A narrow acrylic tower has an open slot round its front and sides, through which a safety scanner looks out. Behind, with the back off, only two strips 12 mm wide join the tower's upper part to the lower. Two identical supports in the slot are to carry it. Measure from the scanner's upright axis.

- The slot is 30 mm high, between two level black acrylic plates.
- The scanner sees 270°. Only the quarter to the rear, 45° to each side, is blind, and the supports must stay inside it.
- The plates are cut away for the scanner up to 41 mm on each side of the axis.
- The tower's removable back lies 100.5 mm behind the axis.
- The upper part weighs about 0.8 kg, and its centre of gravity lies about 4 mm behind the axis.
- Ten a year.

The supports join acrylic to acrylic, so they are acrylic as well and can be cemented without screws. They are cut by laser from 5 mm sheet, black like the plates above and below.

Each is a plain rectangle, 30 mm high to fill the slot and 50 mm long. The length comes from the scanner's view. Standing upright with its middle plane 47 mm from the axis, a web keeps 3.5 mm off the plates' cut-out, and its outer face is at 49.5 mm. Reaching forward from the back, 50 mm of length puts the front edge 50.5 mm behind the axis. That corner lies at 44.4°, just inside the blind quarter; a longer web would show in the scanner's field.

Weight is no issue, though it hangs forward of the webs: 8 N at 71 mm from their middle, or about 570 N mm. Two edges of 5 × 50 mm have a section modulus of 2 × 5 × 50² / 6 = 4170 mm³, so the cement sees about 0.14 MPa, as a pull at the rear ends. A sound cemented joint bears several MPa. The length counts for keeping the upper part from rocking on its narrow rear strips.

CAD program (CadQuery, mm):

```python
"""Slot web, drawn lying flat: x runs to the rear of the tower, y up and z through the sheet. The origin is the middle of one face, not the scanner's axis."""

import cadquery as cq

PANEL = 5
BAND_H = 30
SLOT_WEB_L = 50

result = cq.Workplane("XY").rect(SLOT_WEB_L, BAND_H).extrude(PANEL)
```
